- Cushions an air piston at the end of its stroke; one sits on each side, so 16,000 a year.
- Datum: the flat face that it sits on. A hub rises from it: neck 18.8 mm across and 1 mm high, then 20 mm across up to 1.9 mm. It must hold on this hub without glue or tools.
- At rest on the stop, the stop's face lies 4.5 mm from the datum. That face is flat from 21 to 34.4 mm across, inside a 40 mm bore.
- A full-load stop brings 0.8 J, with 1.4 kN still pushing. One with an open throttle brings 2.3 J. Hub and stop must not touch.
- When the piston starts off again, air from the rim must reach the middle.
- Greased, 5 to 60 °C.

The part has to be springy, snap over a hub and come cheaply in thousands, which suits injection moulded urethane of 90 Shore A.

- It is a ring 34 mm across and 4.5 thick, so 2.6 mm stands proud of the hub. At an estimated 4,300 N/mm, 0.8 J squeezes it 1.0 mm and 2.3 J 1.4 mm. The stiffness is still to be tested.
- An inner lip, 18.6 mm across and 0.9 thick, stretches over the 20 mm hub and closes on the neck.
- Four radial slots, 2 mm wide and 1 deep, cross the stop face. Without them the ring would seal on its stop, and air would start on only part of the piston.
- The mould parts at the flat back. The outer wall has 0.1 mm of draft, and the bore only widens from the lip to the stop face, so a core on that side draws out without stretching the lip.

CAD program (CadQuery, mm):

```python
"""Bumper. z = 0 lies on the piston. The slots let air in while the bumper is on its stop."""

import cadquery as cq

BUMPER_D, BUMPER_T, BUMPER_LIP = 34, 4.5, 0.9
BUMPER_SLOT_W, BUMPER_SLOT_DEEP, BUMPER_SLOTS = 2, 1, 4
BUTTON_D = 20
BUTTON_NECK_D = 18.8


def half_section(*points):
    """A turned piece's outline, as (diameter, z) corners."""
    return cq.Workplane("XZ").polyline([(d / 2, z) for d, z in points]).close()


lip_d, clear_d, draft = BUTTON_NECK_D - 0.2, BUTTON_D + 0.2, 0.1
bumper = half_section(
    (lip_d, 0),
    (BUMPER_D, 0),
    (BUMPER_D - 2 * draft, BUMPER_T),
    (clear_d + draft, BUMPER_T),
    (clear_d, BUMPER_LIP),
    (lip_d + draft, BUMPER_LIP),
).revolve(360, (0, 0, 0), (0, 1, 0))

slots = (
    cq.Workplane("XY")
    .workplane(offset=BUMPER_T)
    .polarArray(BUMPER_D / 2, 0, 360, BUMPER_SLOTS)
    .rect(BUMPER_D / 2, BUMPER_SLOT_W)
    .extrude(-BUMPER_SLOT_DEEP)
)

result = bumper.cut(slots)
```
